- Two of these squeeze a rubber water hose between them where it sits on its metal tail, and so hold a boom's valve manifold on a cross bar.
- Hose: 33 mm outside, lying level. Datum: its centre line.
- The cross bar is steel tube, 50 mm deep and 30 mm high, behind the hose.
- An M6 square U-bolt reaches round the bar and past the hose, with its legs 23 mm above and below the datum.
- A hose clip begins 20.5 mm to one side of the U-bolt's middle.
- Each hose needs about 300 N of squeeze.
- Water drips here all day.
- 480 a year.

This is a small beam: the legs pull at ±23 mm and the hose pushes in the middle. I cut it from 5 mm S235, 66 mm high and 25 mm wide, which leaves 8 mm to the hose clip.

One slot, 6.6 mm wide and 52.6 mm long, takes both legs in place of two holes. A bought U-bolt whose legs stand a little close together still enters. The slot costs some strength at mid-height, where 18.4 mm of width is left. 150 N × 23 mm over 77 mm³ is 45 MPa, so the plate stays flat and the rubber does the yielding.

The corners are rounded by 2 mm. The same plate serves behind and in front of the hose. It is laser-cut flat, tumbled to take the burr off near the rubber, and zinc-plated.

The model, in build123d:

```python
"""Grip plate, drawn lying flat: x is its height, measured from the hose's centre line, y runs along the hose, and z is its thickness."""

from build123d import *

PLATE = 5
CLEAR = {3: 3.4, 4: 4.5, 6: 6.6, 8: 9, 10: 11}
GRIP_W = 25
GRIP_H = 66
GRIP_LEG = 23
X, Y, Z = Vector(1, 0, 0), Vector(0, 1, 0), Vector(0, 0, 1)


def pull(sketch, axis, start, end, mode=Mode.ADD):
    """Extrudes a sketch along x, y or z; it is drawn in (y, z), (x, z) or (x, y)."""
    plane, way = {"x": (Plane.YZ, X), "y": (Plane.XZ, Y), "z": (Plane.XY, Z)}[axis]
    extrude(Pos(way * start) * (plane * sketch), amount=end - start, dir=way, mode=mode)


def slots(d, reach, points, axis, start, end, rotation=0):
    """Holes drawn out by `reach` to both sides."""
    with BuildSketch() as sketch:
        with Locations(*points):
            SlotCenterToCenter(2 * reach, d, rotation=rotation)
    pull(sketch.sketch, axis, start, end, Mode.SUBTRACT)


with BuildPart() as plate:
    with BuildSketch():
        RectangleRounded(GRIP_H, GRIP_W, 2)
    extrude(amount=PLATE)
    slots(CLEAR[6], GRIP_LEG, [(0, 0)], "z", 0, PLATE)

result = plate.part
```
